Please design the small connection between a thyristor chip's control pad and the copper track beside it. A module uses three: two for gates and one for an auxiliary cathode. That makes 600,000 a year.

Measure from the centre of the joint on the chip's top face. The chip's edge is 1.4 mm away. The centre of the joint on the track is 3.8 mm away in the same direction and 0.4 mm lower. The track offers copper at least 1.8 mm wide. Two of the connections run side by side, 2 mm apart, and a metal block on the chip also comes within 2 mm.

It carries gate pulses of up to 150 mA. The chip's edge can differ from it by up to 1200 V, and all of it is covered with soft silicone gel. The chip warms and cools with every load cycle, so the connection must not pull on its joints.

A looped wire suits a joint that must carry little current and allow movement. It is 0.4 mm aluminium, bonded cold by ultrasound at both ends, so nothing near the chip is melted. A wedge bonder forms the loop as it lays the wire. At 0.126 mm², 150 mA is only 1.2 A/mm².

The loop keeps the wire off the chip's edge. A straight wire between the two joints would touch it. This one leaves its foot at 55°, crests about 0.9 mm above it and comes down at the same angle. It clears the edge by about 0.4 mm, so 1200 V gives 3 kV/mm in the gel, which has to be tested in the module.

The crest also lets the wire flex when chip and track move apart, where a taut wire would load its joints. Each foot is straight for 1 mm. The bends have a 0.6 mm radius at the wire's centre.

The model, in build123d:

```python
"""Bond wire. The origin is on its centre line over the middle of the chip joint, 0.18 mm above the chip's face,
as bonding flattens the foot by 0.02 mm. The track lies toward +X."""

from math import radians, tan
from build123d import *

CERAMIC_W = 17.4
GAP, LAND = 0.9, 0.3  # bare ceramic round each island, and copper round what is soldered on
BOND_LAND = 1.8
FOIL_Y = CERAMIC_W / 2 - GAP
CHIP = 12
CHIP_T = 0.4
GATE_AT = 4.6
CHIP_Y = FOIL_Y - LAND - CHIP / 2
WIRE_D, WIRE_FOOT, WIRE_R, WIRE_ANGLE = 0.4, 1, 0.6, 55
WIRE_SPAN = CHIP_Y - GATE_AT + FOIL_Y - BOND_LAND / 2
SLOPE = tan(radians(WIRE_ANGLE))
HEEL = WIRE_FOOT / 2 + WIRE_R * tan(radians(WIRE_ANGLE / 2))
CREST = (WIRE_SPAN - CHIP_T / SLOPE) / 2
WIRE_LINE = [(-WIRE_FOOT / 2, 0), (HEEL, 0), (CREST, (CREST - HEEL) * SLOPE),
             (WIRE_SPAN - HEEL, -CHIP_T), (WIRE_SPAN + WIRE_FOOT / 2, -CHIP_T)]

with BuildPart() as wire:
    with BuildLine(Plane.XZ):
        FilletPolyline(WIRE_LINE, radius=WIRE_R)
    with BuildSketch(Plane.YZ.offset(-WIRE_FOOT / 2)):
        Circle(WIRE_D / 2)
    sweep()

result = wire.part
```
